Apart from a hand-held stop, all that the user works on a robot exhibit sits on the back wall of its lit base. The wall stands between two side panels 288 mm apart, under a lid at 594 mm, and should keep these glued panels from swaying. It can be fixed to M4 threads 80 mm either side of the middle, at 8 and 461 mm height, and must come off for service. It carries an emergency stop and a network socket (22 mm holes), a 16 mm air union, two M12 cable glands, a mains inlet with a 27 by 47 mm body and screws 40 mm apart, and outside a 0.45 kg air unit, 50 mm wide, with two screws 162 mm apart. Posts stand 24 mm behind the wall from 100 mm off the middle outward; stop and inlet reach 40 to 45 mm in from the wall's outer face. The exhibit's shelf lies 0.5 mm off the right half of that face, seen from outside, at 315 to 365 mm height, and one of the shelf's bearers crosses 4 mm behind the wall at 315 to 335 mm. About 80 W of heat must get out. Ten a year are needed.

Opal acrylic, 6 mm thick, lets the light through like the other walls, and a laser cuts outline, holes and vents in one go. The small screw holes for inlet and air unit are drilled in a jig.

At 287.4 mm wide it has 0.3 mm of play on each side. Once its four screws are in, the side panels can't lean further than that, and still it lifts out once the exhibit's shelf is off. In height it measures 593 mm, which leaves 1 mm of play under the lid: a panel of 594 mm would fill all the room between bench and lid, and one cut slightly too tall would jam or lift the lid.

The deep fittings keep to the middle, clear of the posts: the stop on the centre line at 420 mm, where a hand finds it, and the inlet low down, 60 mm off centre. The air unit lies outside, so it may hang in front of a post, 95 mm off centre; only its nuts reach into the 24 mm gap.

Four slots of 120 by 6 mm near the bottom and four near the top let warm air rise through the box.

The model, in FreeCAD:

```python
"""Back panel, lying on its inner face: x runs from the middle to the right as seen from outside, y is the height, and z points outward."""

import FreeCAD as App
import Part
from FreeCAD import Vector

MODULE = 150
BOX, PANEL_T = 300, 6
BOX_H = 600
ARM_Z = BOX_H + 23
DECK_T = 8
STAND_T = 8
INNER = BOX / 2 - PANEL_T
BACK_PLAY = 0.3  # the back panel stands between the sides, and so keeps them, the lid and the collar from swaying
LID_PLAY = 1  # between the back panel's top edge and the lid, so that it lifts out
DECK_TOP = ARM_Z - MODULE - STAND_T
PANEL_SCREW_AT, PANEL_SCREW_Z = 80, 8
AIR_UNIT_Y, AIR_UNIT_Z, AIR_UNIT_HEIGHT = 95, 205, 150  # outside, on the back panel
LUG_L = 12
STOP_AT, INLET_AT, AIR_AT, NETWORK_AT = (0, 420), (-60, 60), (30, 160), (-45, 355)  # x and height on the back
VALVE_LEAD_AT = (30, 265)
STATION_LEAD_AT = (-36, 225)
INLET = (27, 47)
INLET_PITCH = 40
SIDES = (1, -1)
INLET_HOLES = [(INLET_AT[0] + s * INLET_PITCH / 2, INLET_AT[1]) for s in SIDES]
AIR_UNIT_HOLES = [(AIR_UNIT_Y, AIR_UNIT_Z + s * (AIR_UNIT_HEIGHT + LUG_L) / 2) for s in SIDES]


def holes(d, *at):
    return [Part.makeCylinder(d / 2, PANEL_T, Vector(x, y, 0)) for x, y in at]


def rounded_box(x, y, width, height, radius):
    box = Part.makeBox(width, height, PANEL_T, Vector(x - width / 2, y - height / 2, 0))
    upright = [e for e in box.Edges if e.BoundBox.ZLength > PANEL_T / 2]
    return box.makeFillet(radius, upright)


def slot(x, y, length, width):
    r = width / 2
    a = length / 2 - r
    outline = Part.Wire([
        Part.LineSegment(Vector(x - a, y - r, 0), Vector(x + a, y - r, 0)).toShape(),
        Part.Arc(Vector(x + a, y - r, 0), Vector(x + a + r, y, 0), Vector(x + a, y + r, 0)).toShape(),
        Part.LineSegment(Vector(x + a, y + r, 0), Vector(x - a, y + r, 0)).toShape(),
        Part.Arc(Vector(x - a, y + r, 0), Vector(x - a - r, y, 0), Vector(x - a, y - r, 0)).toShape(),
    ])
    return Part.Face(outline).extrude(Vector(0, 0, PANEL_T))


width = 2 * (INNER - BACK_PLAY)
panel = Part.makeBox(width, BOX_H - PANEL_T - LID_PLAY, PANEL_T, Vector(-width / 2, 0, 0))

cuts = holes(4.5, *[(s * PANEL_SCREW_AT, z) for s in SIDES for z in (PANEL_SCREW_Z, DECK_TOP - DECK_T / 2)])
cuts += holes(22.3, STOP_AT, NETWORK_AT)  # 22 mm push-button hole, IEC 60947-5-1
cuts += holes(12.3, VALVE_LEAD_AT, STATION_LEAD_AT)
cuts += holes(16.3, AIR_AT)
cuts.append(rounded_box(*INLET_AT, INLET[0] + 0.5, INLET[1] + 0.5, 2))  # IEC 60320 C14 inlet with fuse and switch
cuts += [slot(0, y + (i - 1.5) * 14, 120, 6) for y in (116, 540) for i in range(4)]  # vents
cuts += holes(3.4, *INLET_HOLES)
cuts += holes(4.5, *AIR_UNIT_HOLES)

result = panel.cut(cuts)
Part.show(result)
```
